We need the upper surface of a left aileron. At rest it must continue the wing's top without a step.

Datum: root leading edge of the wing; x outward, y aft, in mm.

- Wing section: NACA four-digit thickness 13%, 3.5% parabolic camber, trailing edge 1.6 thick. Leading edge y = 57x/942, chord = 272 - 97x/942.
- The aileron fills the wing from x 418 to 942, behind a hinge line at y 200. The wing's skin ends at y 199.6.
- Hinge: a fabric tape 12 wide and 518 long, centred on y 200, bonded under both skins. It swings 20° each way.
- A wall, from y 206.5 to 208.5, and the aileron's lower skin are bonded to it; the lower skin meets it at the chord plane.
- The lever that turns the aileron, 2 thick, is bonded under it at about x 470, from y 210 to 222. A rod along y works it 21 below the hinge.
- Air load: 700 Pa, about 16 N on the aileron.
- 120 a year; -10 to 45 °C, sun.

The surface has to match the wing beside it, so it is formed in a hollow tool of the same section, with the tool side outward. It is painted white, as bare PC-ABS grows brittle in the sun. PC-ABS of 1 mm is enough: behind the wall the skin spans at most 46 mm, and 700 Pa bends it with 0.75 × 0.0007 × 46² = 1.1 MPa.

The front edge is at y 200.4. That leaves 0.8 mm to the wing's skin, over which the tape can flex, and 5.6 mm of tape under this skin. Sixteen newtons over 518 mm of tape is only 0.03 N/mm. They act 22 mm behind the hinge, so the rod pushes on the lever with 16 × 22 / 21 = 17 N. The lever stands 210 mm inboard of the tape's middle, so this push peaks at the inboard end, with 17 / 518 × (1 + 6 × 210 / 518) = 0.11 N/mm. Together that is 0.14 N/mm, or 0.03 MPa on 5.6 mm, so the narrow band holds.

The skin runs from x 418.4 to 941.2, which gives free ends when the aileron swings. It narrows from 54 mm inboard to 32 mm at the tip.

At the back it stops 0.08 mm above the chord plane, half of the glue line to the lower skin. It has no holes, so the top stays smooth.

CAD program (CadQuery, mm):

```python
"""Left aileron top."""

import math
import cadquery as cq

SKIN = 1
HALF_JOINT = 0.08
PANEL, ROOT_CHORD, TIP_CHORD, SWEEP = 942, 272, 175, 57
THICK, CAMBER, EDGE = 0.13, 0.035, 0.8  # parts of the chord; half the trailing edge
AILERON_IN = 418
HINGE_Y = 200
HINGE_GAP = 0.4


def foil(s):
    """Half the thickness of a unit section, at s * s of its chord."""
    return 5 * (0.2969 * s - 0.126 * s ** 2 - 0.3516 * s ** 4 + 0.2843 * s ** 6 - 0.1036 * s ** 8)


def foil_point(s, lead, trail, thickness, camber=0, edge=EDGE):
    """s runs from 1 at the trailing edge over the top to 0 at the nose, and underneath to -1."""
    return lead + (trail - lead) * s * s, math.copysign(thickness * foil(abs(s)) + edge * s * s, s) + 4 * camber * s * s * (1 - s * s)


def wing_point(span, s, inset=0):
    lead = SWEEP * span / PANEL
    chord = ROOT_CHORD + (TIP_CHORD - ROOT_CHORD) * span / PANEL
    before, here, after = (cq.Vector(*foil_point(v, lead, lead + chord, chord * THICK, chord * CAMBER)) for v in (s - 1e-4, s, s + 1e-4))
    way = (after - before).normalized()
    return here.x + way.y * inset, here.y - way.x * inset


def wing_half(start, end, inset=0, past=0):
    """What lies above the chord plane; past: it runs on so far beyond that plane."""
    def section(span):
        points = [wing_point(span, k / 18, inset) for k in range(19)]
        outline = cq.Workplane("YZ", origin=(span, 0, 0)).spline(points, parameters=list(range(len(points))))
        if past:
            outline = outline.lineTo(points[-1][0] + past / 8, -past).lineTo(points[0][0] - past / 8, -past)
        else:
            outline = outline.lineTo(points[-1][0], 0)
        return outline.close().val()
    return cq.Workplane(obj=cq.Solid.makeLoft([section(start), section(end)], True))


start, end = AILERON_IN + HINGE_GAP, PANEL - 2 * HINGE_GAP
front = HINGE_Y + HINGE_GAP

result = (
    wing_half(start, end)
    .cut(wing_half(start - 1, end + 1, SKIN, 3))
    .intersect(
        cq.Workplane("XY", origin=(start - 1, front, HALF_JOINT))
        .box(end - start + 2, 100, 40, centered=False)
    )
)
```
